- Holds a servo motor on a robot's upper arm and lets it slide to tension a toothed belt.
- Datum: the motor's axis with the belt taut; x points to the driven pulley; z = 0 is the arm's milled seat.
- Motor: flange 80 mm square against the plate's underside, pilot 70 × 2.5 mm, four M6 screws on a 90 mm circle at 45°.
- Arm: the motor hangs through an opening from x = −45 to 47, y = ±43. The seat round it is a pocket from x = −71 to 74, y = ±43, with 20 mm corners. M6 threads at x = −53.5 and 56.5, y = ±22.
- The motor's pulley begins at z = 22.
- Slide: 5 mm toward the driven pulley to take the belt off, 2 mm away to tighten it.
- Belt pull up to 500 N; motor 3.2 kg.
- 30 a year.

The plate must bridge a 92 mm opening, hold the motor's threads and slide by 7 mm. A flat 6 mm plate of S235 does all three and is laser-cut, then tapped. Six millimetres gives the M6 motor screws one diameter of thread, and leaves 16 mm under the pulley.

The outline is 134 × 82 mm with 19 mm corners. At both ends of the slide it keeps 2 mm from the pocket's ends.

Four slots, 13.6 × 6.6 mm, run along the belt. Their middles are at x = ±55, 1.5 mm off the arm's threads when the belt is taut, which splits the 7 mm into 5 and 2.

Four M6 screws at 7.5 N m clamp with about 6 kN each. At a friction of 0.15 that holds 3.7 kN against 500 N, so no jacking screw is needed. The 70.3 mm hole takes the motor's pilot.

The model, in CadQuery:

```python
"""J3 motor plate."""

import cadquery as cq

CLEARANCE = {3: 3.4, 4: 4.5, 5: 5.5, 6: 6.6, 8: 9, 10: 11, 12: 14, 16: 18}

# 750 W servo
MOTOR_PILOT, MOTOR_CIRCLE, MOTOR_SCREW = 70, 90, 6

BELT_SLACKEN, BELT_TIGHTEN = 5, 2  # how far the motor slides toward the driven pulley, and away from it, from where the belt is taut
J3_PLATE_SIZE, J3_PLATE_T, J3_PLATE_BOLTS = (134, 82), 6, (110, 44)

size = J3_PLATE_SIZE
thickness = J3_PLATE_T
bolts = J3_PLATE_BOLTS

slot_width = CLEARANCE[MOTOR_SCREW]
slot_length = slot_width + BELT_SLACKEN + BELT_TIGHTEN

plate = (
    cq.Workplane("XY")
    .box(*size, thickness, centered=(True, True, False))
    .edges("|Z")
    .fillet(size[0] // 7)
    .faces(">Z")
    .workplane(origin=(0, 0, 0))
    .hole(MOTOR_PILOT + 0.3)
)

# Slotted, so that the belt can be tensioned.
plate = (
    plate.faces(">Z")
    .workplane(origin=(0, 0, 0))
    .rarray(*bolts, 2, 2)
    .slot2D(slot_length, slot_width)
    .cutThruAll()
)

# motor threads
plate = (
    plate.faces(">Z")
    .workplane(origin=(0, 0, 0))
    .polarArray(MOTOR_CIRCLE / 2, 45, 360, 4)
    .hole(MOTOR_SCREW)
)

result = plate
```
